High-pressure V-packings seal a 25 mm ceramic plunger in a 38 mm bore. They need a firm bed at their low-pressure end, and this ring is that bed. It sits on a shoulder where the bore narrows from 38 to 29 mm. The packing's pointed side faces it: a 90 degree ridge 3 mm high, centred on a 31.5 mm circle. Water at 138 bar, helped by 156 N of springs, presses the packing down with 9 kN in all, once per stroke. Up to 7.5 mm of the bore's length is free for the ring. The plunger strokes through it, wetted by leakage, and must not be scored. Annual quantity is 9,000.

The ring must stand 9 kN yet be kind to a plunger that may brush it, so I choose free-cutting brass, C360, turned from bar.

It is 7 mm high. The 90 degree groove is 3 mm deep and matches the packing's ridge, leaving 4 mm of metal beneath. On the shoulder it bears over about 412 mm², which gives 22 MPa. Its inner edge overhangs the 29 mm hole by 2 mm; the shear there is about 5 MPa.

The bore is 25.1 mm, so only 0.05 mm stays open on each side of the plunger and the soft packing can't creep through. The outside, 37.95 mm, slides into the 38 mm bore. A chamfer on the lower outer edge leads it in and keeps it out of the shoulder's corner.

CAD program (FreeCAD, mm):

```python
"""Female adapter."""

import FreeCAD as App
import Part
from FreeCAD import Vector

PLAY = 0.05
PLUNGER_D = 25
PACKING_D = 38
VEE = 3
FEMALE_H = 7
VEE_D = (PLUNGER_D + PACKING_D) / 2


def turned(corners):
    """A solid of revolution about z, from corners (diameter, z)."""
    points = [Vector(d / 2, 0, z) for d, z in corners]
    profile = Part.Face(Part.makePolygon(points + points[:1]))
    return profile.revolve(Vector(0, 0, 0), Vector(0, 0, 1), 360)


def vee(z, bore, outer):
    """A V-shaped face from the bore outward, its rims at z."""
    return [(bore, z), (VEE_D - 2 * VEE, z), (VEE_D, z - VEE), (VEE_D + 2 * VEE, z), (outer, z)]


bore, outer = PLUNGER_D + 0.1, PACKING_D - PLAY

result = turned([*vee(FEMALE_H, bore, outer), (outer, 0.5), (outer - 1, 0), (bore, 0)])
Part.show(result)
```
